This is the bottom panel of a grass bag that hangs behind a lawn mower. Sizes are in the panel's own plane, from the middle of its front edge.

- At the front it is held by a round bar of the bag's frame, 7 mm thick, which lies on the panel's upper side. The bar is straight for 140 mm to each side, then bends upward.
- The side panels are sewn on along lines that start 155 mm from the middle and aim at corners 181.5 mm from it, 449.5 mm further back.
- The rear panel is sewn on across the back and round two corners of 45 mm radius.
- The bag's contents weigh up to 100 N, wet.
- Air must pass out while clippings stay in.
- The panel folds with the empty bag.
- 100,000 a year.

Woven fabric, 0.5 mm thick, lets the air out, folds, and can be die cut flat and sewn. The outline follows the three seams, 10 mm outside them: a panel that widens toward the rear, with its two back corners rounded to 55 mm, so that the seam inside them turns at 45 mm. A panel that stopped on the seam lines themselves would have no cloth outside the stitches and couldn't be sewn in at its full size. The side and rear panels need the same 10 mm along these seams, which is asked of their designers.

What is left to design is the hold at the front. The edge is turned up round the bar and back over it, with a tail that reaches 20 mm from the bar's centre, so that a row of stitches behind the bar closes it. No eyelets or clips are needed, and the pull spreads along the whole fold: even with all 100 N on it, that is 100 / 276 = 0.36 N per millimetre.

The fold is 276 mm wide. It ends 2 mm short of the bar's bends on each side, so the cloth isn't forced round a corner.

The part in CadQuery (millimetres):

```python
"""Bag floor."""

import math
import cadquery as cq

BASE_REAR = 400
WIRE_D = 7
CLOTH, BAG_HALF, BAG_TAPER, BAG_REAR, BAG_CORNER = 0.5, 155, 3.5, 838, 45
BAG_FLOOR_SLOPE = 15.5
HEM = 20
SEAM = 10  # cloth outside the stitches


def tan(angle):
    return math.tan(math.radians(angle))


WIRE_R = WIRE_D / 2
BAG_FOOT = BASE_REAR + WIRE_R + CLOTH - 0.05  # the bar's centre, measured rearward from the mower's blade axis


def bag_half(y):
    return BAG_HALF + (y - BAG_FOOT) * tan(BAG_TAPER)


def bag_panel(y, slope):
    """The outline of the top or the floor, in its own plane, with the seam allowance along the sides and round the back."""
    front, rear = bag_half(y), (BAG_REAR - y) / math.cos(math.radians(slope))
    widening = (bag_half(BAG_REAR) - front) / rear
    front, rear = front + SEAM * math.hypot(1, widening), rear + SEAM
    back = front + rear * widening
    return [(-front, 0), (front, 0), (back, rear), (-back, rear)]


HEM_HALF = 138


def hem(half):
    """The cloth's front edge, folded round a bar of the frame that lies on it."""
    return (
        cq.Workplane("YZ")
        .moveTo(0, -CLOTH)
        .threePointArc((-WIRE_R - CLOTH, WIRE_R), (0, WIRE_D + CLOTH))
        .lineTo(HEM, WIRE_D + CLOTH)
        .lineTo(HEM, WIRE_D)
        .lineTo(0, WIRE_D)
        .threePointArc((-WIRE_R, WIRE_R), (0, 0))
        .close()
        .extrude(half, both=True)
    )


# the floor's front edge, measured level from the same axis
BAG_FLOOR_Y = BAG_FOOT + WIRE_R * math.sin(math.radians(BAG_FLOOR_SLOPE))

floor = (
    cq.Workplane("XY")
    .polyline(bag_panel(BAG_FLOOR_Y, BAG_FLOOR_SLOPE))
    .close()
    .extrude(-CLOTH)
    .edges("|Z")
    .edges(">Y")
    .fillet(BAG_CORNER + SEAM)
    .union(hem(HEM_HALF))
)

result = floor
```
